- Corner post of the load cabinet in a delivery robot. Four stand between two decks whose facing sides are 515 mm apart.
- Each deck is 5 mm thick and has a 9 mm hole on the post's axis.
- Side walls lie against a post face 15 mm from the axis, with M5 screws 65 and 490 mm above the lower deck.
- On the two front posts a clear wall, 2 mm thick, lies against the next face, also 15 mm out, and the front trim over it, with M5 screws through both at 129 and 429 mm. One rear post takes a lock at 375 and 445 mm.
- Worst load: 150 N sideways on the upper deck, shared by the four.
- Fixing heights may still move after the first robots. 100 posts a year.

Fixings that may move speak for a slotted profile: a nut slides to any height, so no post has cross holes and all four are the same piece. I use 30 × 30 profile with 8 mm slots in 6063-T6, which puts the faces 15 mm from the axis as the walls need.

The post is sawn to 515 mm and its core hole tapped M8, 20 mm deep, at both ends. One screw through each deck then clamps it, and the square ends keep the cabinet upright.

As a cantilever, each post sees 150 / 4 × 515 = 19 Nm. With a section modulus of about 2,500 mm³ that is 8 MPa. A thinner profile would be strong enough, but leaves less core for the M8 thread and smaller slots for the nuts.

The model, in build123d:

```python
"""Upper post."""

from build123d import *

LOAD_Z = 520
TOP_Z = 1040
DECK_T = 5
LOAD_TOP = LOAD_Z + DECK_T
POST, POST_SLOT, POST_CORE, POST_THREAD = 30, 8.2, 6.8, 20  # 30 x 30 profile, slot 8
SLOT = [(POST / 2 - 1.5, POST / 2), (POST_SLOT / 2, POST / 2), (POST_SLOT / 2, 12.8), (8.25, 12.8), (8.25, 10.2), (4.2, 6.2)]
POST_SECTION = [tuple(Vector(p).rotate(Axis.Z, 90 * k))[:2] for k in range(4) for p in SLOT + [(-x, y) for x, y in SLOT[::-1]]]
length = TOP_Z - LOAD_TOP

with BuildPart() as profile:
    with BuildSketch():
        Polygon(*POST_SECTION, align=None)
        Circle(POST_CORE / 2, mode=Mode.SUBTRACT)
    extrude(amount=length)
    with Locations(Plane.XY.offset(length), Plane.YX):
        Hole(8 / 2, POST_THREAD)

result = profile.part
```
